The trunk of a humanoid robot is a cage: a front and a back wall, 96 mm apart, with cross plates between them. Wanted is the wall, 40 a year.

Datum: the trunk's centre line, at the waist drive's output face. Points are (sideways, up) in mm, on both sides.
- Waist plate, M3: (27, 3.75), (38, 3.75).
- Shoulder plates, M3: (154.25, 258), (154.25, 268), (154.25, 320). The arm's link turns 158 mm out.
- Neck plate, M3: (45, 334.75).
- Battery, 7.6 kg, M4: (96, 108), (96, 228). It lies flat against both walls, 115 mm out to each side and from 94 to 242 mm up.
- Computer in front, power board behind, M3: (47, 113), (47, 207).
- Trunk covers, M2.5, front or back: (102, 326), (120, 163), (40, 45), (40, 322), (74, 91).
- Cables pass through the walls above and below the battery.
- Peak loads: 80 N m sideways and 356 N m forward at the waist, 57 N m at each shoulder.

All the interfaces lie in one plane, so the wall is a flat 5 mm plate of 6061-T6, cut on the laser, with no bends. It carries the holes for both front and back. One symmetric piece then serves as either wall, turned so that the electronics' threads open outward, and the technicians stock one spare.

Strength does not set the thickness. Bending forward is worst: 356 N m over 96 mm puts 3.7 kN on each wall, shared by four waist screws. That is 930 N on 3 × 5 mm, or 62 MPa. The screws' grip is too weak, though: an M3 of class 8.8 clamps with about 2.2 kN, which holds 0.44 kN at a friction of 0.2, so on screws alone the wall would slip in its 3.4 mm holes at peak load. Two hardened 3 × 12 mm dowels at (14, 3.75) therefore carry it. The waist plate's designer is asked for matching holes in its front and back edges, 7 mm deep, into which the dowels are pressed. The wall's holes are reamed to 3.04 mm, and both pieces hold the 28 mm between the dowels to ±0.01 mm, so that a spare wall slides on. At 1.9 kN each, the dowels press on the wall with 124 MPa, under half the yield of 6061-T6. The 1.73 mm of wall left below each hole is the weaker spot: it is sheared at 107 MPa, and yields at about 160. The threads decide: 5 mm gives eight turns of M3 for the electronics and eleven of M2.5 for the covers, without loose nuts behind the plate. The battery lies right behind the electronics' threads, so their screws must end inside the plate. If these threads ran right through, an M3x10 in the computer's 5 mm foot would end flush and might press on the pack, and a longer one would dig into it. They therefore stop 1 mm short of the pack, and a screw that is too long jams there with its head still raised. Through the computer's foot take M3x8, which holds by six turns. The power board's designer is asked for M3x10: through board and spacers, 7.6 mm together, it reaches 2.4 mm into the wall and holds by nearly five turns.

The outline is narrow at the waist and widens to 315 mm at the shoulders, 0.5 mm short of the arm's link on each side. Five windows save weight. The top and bottom ones also pass the cables; the battery closes the other three. Their edges leave broad strips round the battery and computer screws, and their corners are rounded by 10 or 12 mm.

CAD program (CadQuery, mm):

```python
"""Torso wall. Heights (z) count from the floor; the brief's datum, the waist drive's output face, is at z = 1130."""

import cadquery as cq

WAIST_Z = 1076
SHOULDER_Z = 1424
CHEST_POSTS = ((102, 1456), (120, 1293))
HATCH_POSTS = ((40, 1175), (40, 1452))
BELLY_POST = (74, 1221)
PITCH = {3: 0.5}
CLEAR = {3: 3.4, 4: 4.5}
RING, RING_GAP = 6.5, 0.5  # a link's mounting ring, and its gap to the next link
DOWEL_D, PLAY = 3, 0.04  # the play of a sliding fit, on the diameter
SHOULDER_FACE = 158
WAIST_DROP = 54
CAGE_T = 5
DECK_Z = 1468
BASE_Z = WAIST_Z + WAIST_DROP
BATTERY_Z, BATTERY_SCREW_X, BATTERY_SCREW_Z = 1298, 96, 60
COMPUTER_Z, COMPUTER_SCREW = 1290, 47


def both(half):
    """A symmetric run of points, from its half at u >= 0."""
    return [(-p[0], *p[1:]) for p in half[::-1] if p[0]] + list(half)


BASE_SCREWS, SHOULDER_SCREWS, DECK_SCREWS = (-38, -27, 27, 38), (-36, -26, 26), (-45, 45)
BASE_DOWELS = (-14, 14)  # they carry the peak load at the waist, which the screws' grip can't hold

mid = RING_GAP + RING / 2
cage_screws = (
    [(x, BASE_Z + mid) for x in BASE_SCREWS]
    + both([(SHOULDER_FACE - mid, SHOULDER_Z + z) for z in SHOULDER_SCREWS])
    + [(x, DECK_Z - RING / 2) for x in DECK_SCREWS]
)
battery_screws = both([(BATTERY_SCREW_X, BATTERY_Z + way * BATTERY_SCREW_Z) for way in (1, -1)])
board_screws = both([(COMPUTER_SCREW, COMPUTER_Z + way * COMPUTER_SCREW) for way in (1, -1)])
dowel_holes = [(x, BASE_Z + mid) for x in BASE_DOWELS]
posts = both((*CHEST_POSTS, *HATCH_POSTS, BELLY_POST))

# Sketches of (x, z) on the face at y = CAGE_T, which extrude toward -y
face = cq.Workplane("XZ", origin=(0, CAGE_T, 0))

edge = SHOULDER_FACE - RING_GAP
corners = (  # x, z, radius
    (48, BASE_Z + RING_GAP, 4),
    (118, 1215, 20),
    (edge, 1376, 20),
    (edge, SHOULDER_Z + 32, 3),
    (110, DECK_Z, 20),
)
wall = face.polyline([(x, z) for x, z, _ in both(corners)]).close().extrude(CAGE_T)
for x, z, radius in corners:
    wall = (
        wall.edges("|Y")
        .filter(lambda e: abs(abs(e.Center().x) - x) < 0.01 and abs(e.Center().z - z) < 0.01)
        .fillet(radius)
    )

# Windows
for z0, z1, width, radius in ((1254, 1326, 72, 10), (1362, 1440, 144, 12), (1188, 1228, 124, 12)):
    window = face.moveTo(0, (z0 + z1) / 2).rect(width, z1 - z0).extrude(CAGE_T).edges("|Y").fillet(radius)
    wall = wall.cut(window)

side_window = (
    face.polyline([(62, 1254), (102, 1254), (112, 1342), (62, 1342)])
    .close()
    .extrude(CAGE_T)
    .edges("|Y")
    .fillet(10)
)
wall = wall.cut(side_window).cut(side_window.mirror("YZ"))

# Through holes
for places, d in (
    (cage_screws, CLEAR[3]),
    (battery_screws, CLEAR[4]),
    (dowel_holes, DOWEL_D + PLAY),
    (posts, 2.5),
):
    wall = wall.cut(face.pushPoints(places).circle(d / 2).extrude(CAGE_T))

# The battery lies behind the electronics' threads: they open outward and end short of it, so that a screw that is too long jams
board_threads = face.pushPoints(board_screws).circle(3 / 2).extrude(CAGE_T - 2 * PITCH[3])
board_cores = face.pushPoints(board_screws).circle((3 - PITCH[3]) / 2).extrude(CAGE_T)

result = wall.cut(board_threads).cut(board_cores)
```
